Chips fall onto the sliding jaws of a clamping block, and each jaw has an inclined slot that is open at the top. This piece is the lid. It travels with the jaw.

Datum: centre of the block's underside, jaw open toward +X. The seat in the jaw is 28 mm wide, with its floor at Z 67.2, and runs from the jaw's inner end at X 9.5 out to the jaw's end at X 74.5; the raised faces beside it start at X 19. The slot opens through this floor from X 9.7 to X 26.3 and is up to 27 mm wide. An M6 thread stands in it at X 44.5; the screw's head is 10 mm across and 4.4 mm high. The jaw moves 7 mm inward, toward a fixed strip whose edge is at X 10.5 and whose underside is at Z 68.8. Top jaws bolt on at Z 72.7 and have a relief above the seat, 30 mm wide and 2 mm deep. There is coolant, but no clamping load. Make 1,000 a year.

A lid with no clamping load needs only to cover the slot, lie flat and resist chips. C45 is milled, hardened to 42 HRC, ground on the underside and blackened.

It is 27.9 mm wide, so it drops into the 28 mm seat with 0.1 mm of play. Its full thickness starts at X 19, level with the jaw's raised faces; after 7 mm of travel it still clears the fixed strip by 1.5 mm. With the jaw open, though, that alone would leave 8.5 mm between the two uncovered, and chips would fall into the slot there. So the lid has a tongue at its inner end, 1.2 mm thick and flush with the underside, that runs on to X 9.5: it reaches 1 mm under the fixed strip and passes 0.4 mm below it. Where the fixed strip is already on, the lid is set down a little further out and slid in under it.

The thickness is 7 mm. The top is then at Z 74.2, 1.5 mm above the jaw face and inside the top jaws' 2 mm relief. The 11 mm counterbore is 4.6 mm deep, which sinks the screw's head by 0.2 mm and leaves 2.4 mm of steel under it. Above the tongue, the inner end has a 2 mm bevel.

The model, in CadQuery:

```python
"""Jaw strip. X and Y are the brief's; Z 0 is the strip's underside, on the seat's floor at the brief's Z 67.2."""

import cadquery as cq

LEAD_IN = 0.4
BREAK = 0.3
JAW_START = 9.5
JAW_END = 74.5
PAD_X = 19
STRIP_W = 28
STRIP_T = 7
STRIP_PLAY = 0.1
STRIP_BEVEL = 2
TONGUE_T = 1.2  # passes 0.4 below the fixed strip, and covers the slot with the jaw open
STRIP_SCREW_X = 44.5
STRIP_SEAT_D, STRIP_SEAT_DEPTH, STRIP_HOLE = 11, 4.6, 6.6


blank = cq.Workplane("XY").box(JAW_END, STRIP_W - STRIP_PLAY, STRIP_T, centered=(False, True, False))
section = blank.edges("|X and >Z").chamfer(LEAD_IN)
plan = blank.edges("|Z and >X").chamfer(BREAK)

strip = (
    cq.Workplane("XZ")
    .polyline([
        (JAW_START, 0), (JAW_END, 0), (JAW_END, STRIP_T - LEAD_IN), (JAW_END - LEAD_IN, STRIP_T),
        (PAD_X + STRIP_BEVEL, STRIP_T), (PAD_X, STRIP_T - STRIP_BEVEL), (PAD_X, TONGUE_T), (JAW_START, TONGUE_T),
    ])
    .close()
    .extrude(STRIP_W, both=True)
    .intersect(section)
    .intersect(plan)
)

strip = (
    strip.faces(">Z")
    .workplane(origin=(STRIP_SCREW_X, 0, STRIP_T))
    .cboreHole(STRIP_HOLE, STRIP_SEAT_D, STRIP_SEAT_DEPTH)
    .faces(">Z")
    .edges("%CIRCLE")
    .chamfer(BREAK)
)

result = strip
```
